The left shoulder cover closes a robot's head between its screen surround, front shell, rear shell and top cap. Sizes run outward from the mid-plane, back from the base's centre and up from the floor. A frame plate has its outer face at 190, with 5.5 holes at (58 back, 1428 up) and (155, 1505). The cap, 376 wide, rests here on a seat at 1536 and has M4 screws 176 out, 135 and 175 back. The rear shell's inside is at 237 back; it ends at 1400 up and has a 5 mm hole at 205 out, 1387 up. The front shell runs on underneath. The outside follows the head's rounded form. A person may push with 40 N. Dark paint, 40 a year.

The cover curves in two directions and needs fixing points on three sides, some of them undercut. At 40 a year a mould for that makes no sense, so it is sintered in PA12, filled and painted.

The skin is 3 thick. In front it lies 0.1 outside the front shell's surface, and its end leans out by 3 degrees as it rises. It overlaps that shell and hides its cut edge. Toward the rear shell it leaves a seam 1.5 high. At the end the skin alone would not close the head: by this height the lean has carried its inside 8 outside the rear shell, and a slot 8 wide would stand open from below. So the lower edge behind the front shell has a lip 3 thick that reaches in 2 past the rear shell's outside, which makes it 10 deep at the end. The slot would run on beside the front shell, up to 8 wide, and lead in over that shell's top; the lip follows the edge there too and ends 0.5 from the shell's surface. Round the front corner it stops 255 out, where the gap is down to about 1.

Two lugs, 14 square, reach in to the frame plate, each tied to the skin by a 3 mm rib, so a push near them goes mostly to the frame. One on the front closes the gap of 0.1 and rests on the front shell too, and the tab at the back passes some to the rear shell. They hold M4 inserts; in the plate's 5.5 holes this leaves 0.75 each way to line the cover up with its neighbours.

A ledge 9 thick carries the cap and its two inserts. At the back a tab drops inside the rear shell and takes one screw from outside, which ties the cover to that shell at the seam. The two surfaces are not level there: the cover stands 3.1 proud at the back and 11 at the end.

CAD program (build123d, mm):

```python
"""Shoulder left."""

import functools
import math
from build123d import *

WALL = 3  # covers
DRAFT = 5  # the ends lean in from the seam at y = 0
CORNER = 55
BOW = 100  # blend across the seam
SEAM = 1.5
BOND = 0.1  # gap to the front shell and the screen surround
BASE_HALF = 377
TOWER_HALF, TOWER_FRONT, TOWER_BACK = 299, -150, 240
BAND_BOTTOM = 760
NECK_Z, NECK_R, HEAD_LEAN, CROWN_R, NAPE_R, HEAD_TOP = 1244, 420, 33, 130, 62, 1546
REAR_TOP = 1400
SHOULDER_Z, SHOULDER_SWELL = 1250, 3  # the lobes lean out by this angle
SHOULDER_EDGE = [(165, 1262), (186, 1293), (216, 1312), (266, 1324), (325, 1360)]
LIP_IN, LIP_PLAY, LIP_FROM = 2, 0.5, (255, 1312)  # reach past the rear shell's outside, gap to the front shell, and where it starts, seen from the front
CAP_HALF = 188
CAP_TOP = 1620
CAP_SEAT = 1536
CAP_SCREWS = [(s * 176, y) for s in (-1, 1) for y in (135, 175)]
BRACKET_PLAY = 0.02
INSERT_DEPTH = 10
FACE_LEAN = 30
FACE = Plane((0, -10, 1363), (1, 0, 0), (0, -math.cos(math.radians(FACE_LEAN)), math.sin(math.radians(FACE_LEAN))))
FACE_OUTLINE = [(160, -214, 35), (170, -98, 90), (235, -16, 50), (237, 203, 32)]  # x, y, corner radius
FACE_CREASE = (-50, 75)
FACE_DRAFT = 3
SHOULDER_SCREWS, SHOULDER_TAB_Z = [(58, 1428), (155, 1505)], 1387
PROFILE = 30
FRAME_X = 205
INSERT_HOLE = 5
HIGH = (Align.CENTER, Align.CENTER, Align.MAX)
UP = (0, 0, 1)
SHELF = (0, 1, 0)
LEFT = (-1, 0, 0)


def tan(degrees):
    return math.tan(math.radians(degrees))


def seat(point, way):
    """A place whose z points that way."""
    return Plane(origin=point, z_dir=way).location


def bore(points, way, d, depth):
    """Holes that enter a face which looks that way."""
    with Locations(*[seat(p, way) for p in points]):
        Cylinder(d / 2, depth, align=HIGH, mode=Mode.SUBTRACT)


def rounded(corners):
    """A sketch from corners (x, y, radius)."""
    with BuildSketch() as shape:
        Polygon(*[c[:2] for c in corners], align=None)
        for x, y, r in corners:
            if r:
                fillet(shape.vertices().sort_by_distance((x, y, 0))[0], r)
    face = shape.face()
    return Sketch([face if face.normal_at().Z > 0 else -face])


def plan_corners(half, front, back, inset=0):
    right = [(half + front * tan(DRAFT), front, CORNER - inset), (half, 0, BOW - inset), (half - back * tan(DRAFT), back, CORNER - inset)]
    return right + [(-x, y, r) for x, y, r in right[::-1]]


@functools.cache
def head_body(inset, bottom=BAND_BOTTOM, swell=0):
    """The upper body: upright to the neck, then leaning back to a round crown."""
    crown = TOWER_FRONT + (HEAD_TOP - NECK_Z) * tan(HEAD_LEAN)
    side = rounded([(TOWER_FRONT, BAND_BOTTOM, 0), (TOWER_BACK, BAND_BOTTOM, 0), (TOWER_BACK, HEAD_TOP, NAPE_R), (crown, HEAD_TOP, CROWN_R), (TOWER_FRONT, NECK_Z, NECK_R)])
    ends = rounded([(x, y, r if y == 0 else 0) for x, y, r in plan_corners(TOWER_HALF - inset, -300, 300, inset)])
    with BuildPart() as body:
        with BuildSketch(Plane.YZ):
            add(side)
            if inset:
                offset(amount=-inset, kind=Kind.INTERSECTION)
        extrude(amount=BASE_HALF, both=True)
        extrude(Plane.XY.offset(bottom) * ends, amount=CAP_TOP - bottom, taper=-swell, mode=Mode.INTERSECT)
        rim = [e for e in body.edges() if abs(e.position_at(0).X + e.position_at(1).X) > TOWER_HALF and e.center().Z > bottom + 5
               and not (abs(e.center().Y) < BOW / 8 and e.length > BOW)]
        fillet(rim, CORNER - inset)
    return body.part


def face_outline(grow, z=FACE_CREASE[1]):
    """The surround seen along its pull, at that height above its rim."""
    with BuildSketch() as outline:
        add(rounded(FACE_OUTLINE + [(-x, y, r) for x, y, r in FACE_OUTLINE[::-1]]))
        offset(amount=grow + (FACE_CREASE[1] - z) * tan(FACE_DRAFT), kind=Kind.INTERSECTION)
    return outline.sketch


@functools.cache
def face_prism(grow, below=0):
    with BuildPart() as prism:
        extrude(Plane.XY.offset(-below) * face_outline(grow, -below), amount=below + 140, taper=FACE_DRAFT)
    return prism.part


STAY_X = FRAME_X - PROFILE / 2


@functools.cache
def make_shoulder_right():
    edge, inside = REAR_TOP + SEAM, TOWER_BACK - WALL - BRACKET_PLAY
    below = rounded([(-95, SHOULDER_Z, 0), (300, SHOULDER_Z, 0), (300, edge, 0), (-8, edge, 30), (-45, 1335, 0)])
    raised = [(x, z + 3.5) for x, z in SHOULDER_EDGE]  # about 3 across the slope
    with BuildPart() as lip:  # along the lower edge, where the lean opens a slot
        with BuildSketch(Plane.YZ):  # beside the front shell
            add(Pos(-1.8, WALL) * below)
            with Locations((0, LIP_FROM[1])):
                Rectangle(100, 200, align=(Align.MAX, Align.MIN), mode=Mode.INTERSECT)
        extrude(amount=BASE_HALF)
        with BuildSketch(Plane.XZ):  # round the front corner
            with BuildLine():
                Spline(*raised)
                Polyline(raised[-1], (raised[-1][0], raised[0][1]), raised[0])
            make_face()
            with Locations(LIP_FROM):
                Rectangle(100, 200, align=Align.MIN, mode=Mode.INTERSECT)
        extrude(amount=-TOWER_FRONT)
        add(head_body(-LIP_PLAY), mode=Mode.SUBTRACT)
        with BuildSketch(Plane.XY.offset(edge)):  # over the rear shell
            Rectangle(BASE_HALF, 300, align=Align.MIN)
            add(rounded(plan_corners(TOWER_HALF - LIP_IN, -300, TOWER_BACK - LIP_IN, LIP_IN)), mode=Mode.SUBTRACT)
        extrude(amount=WALL)
        add(head_body(-WALL / 2, SHOULDER_Z, SHOULDER_SWELL), mode=Mode.INTERSECT)
    with BuildPart() as lugs:  # screwed to the frame plate
        with Locations(*[(STAY_X, y, z) for y, z in SHOULDER_SCREWS]):
            Box(INSERT_DEPTH + 2, 14, 14, align=(Align.MIN, Align.CENTER, Align.CENTER))
        for (y, z), high in zip(SHOULDER_SCREWS, (36, HEAD_TOP - SHOULDER_SCREWS[1][1] + 12)):
            with Locations((STAY_X, y, z - 7)):
                Box(TOWER_HALF, WALL, high, align=(Align.MIN, Align.CENTER, Align.MIN))
        add(head_body(-WALL / 2, SHOULDER_Z, SHOULDER_SWELL), mode=Mode.INTERSECT)
    with BuildPart() as shoulder:
        add(head_body(-WALL - BOND, SHOULDER_Z, SHOULDER_SWELL))
        add(head_body(-BOND, SHOULDER_Z, SHOULDER_SWELL), mode=Mode.SUBTRACT)
        add(lip.part)
        with BuildSketch(Plane.XZ):
            with BuildLine():
                Spline(*SHOULDER_EDGE)
                Polyline(SHOULDER_EDGE[-1], (SHOULDER_EDGE[-1][0], CAP_TOP), (CAP_HALF + 1, CAP_TOP), (CAP_HALF + 1, edge), (SHOULDER_EDGE[0][0], edge), SHOULDER_EDGE[0])
            make_face()
        extrude(amount=300, both=True, mode=Mode.INTERSECT)
        extrude(Plane.YZ * below, amount=BASE_HALF, mode=Mode.SUBTRACT)
        add(lugs.part)
        add(FACE * face_prism(BOND, 1), mode=Mode.SUBTRACT)
        with Locations((CAP_HALF + 1, 155, CAP_SEAT)):  # ledge for the cap
            Box(8, 56, HEAD_TOP + 2 - CAP_SEAT, align=(Align.MIN, Align.CENTER, Align.MIN))
            with Locations((8, 0, 0)):
                Box(30, 56, 9, align=(Align.MAX, Align.CENTER, Align.MAX))
        bore([(x, y, CAP_SEAT) for x, y in CAP_SCREWS if x > 0], UP, INSERT_HOLE, 9)
        bore([(STAY_X, y, z) for y, z in SHOULDER_SCREWS], LEFT, INSERT_HOLE, INSERT_DEPTH)
        tab = [(inside, SHOULDER_TAB_Z - 8), (inside, edge), (TOWER_BACK + 1, edge), (TOWER_BACK + 1, edge + 25), (inside - INSERT_DEPTH, edge + 5), (inside - INSERT_DEPTH, SHOULDER_TAB_Z - 8)]
        extrude(Plane.YZ.offset(FRAME_X) * rounded([(y, z, 0) for y, z in tab]), amount=10, both=True)  # tab inside the rear shell
        bore([(FRAME_X, inside, SHOULDER_TAB_Z)], SHELF, INSERT_HOLE, INSERT_DEPTH)
    return shoulder.part


piece = make_shoulder_right()

with BuildPart() as other:
    add(mirror(piece, Plane.YZ, mode=Mode.PRIVATE))

result = other.part
```
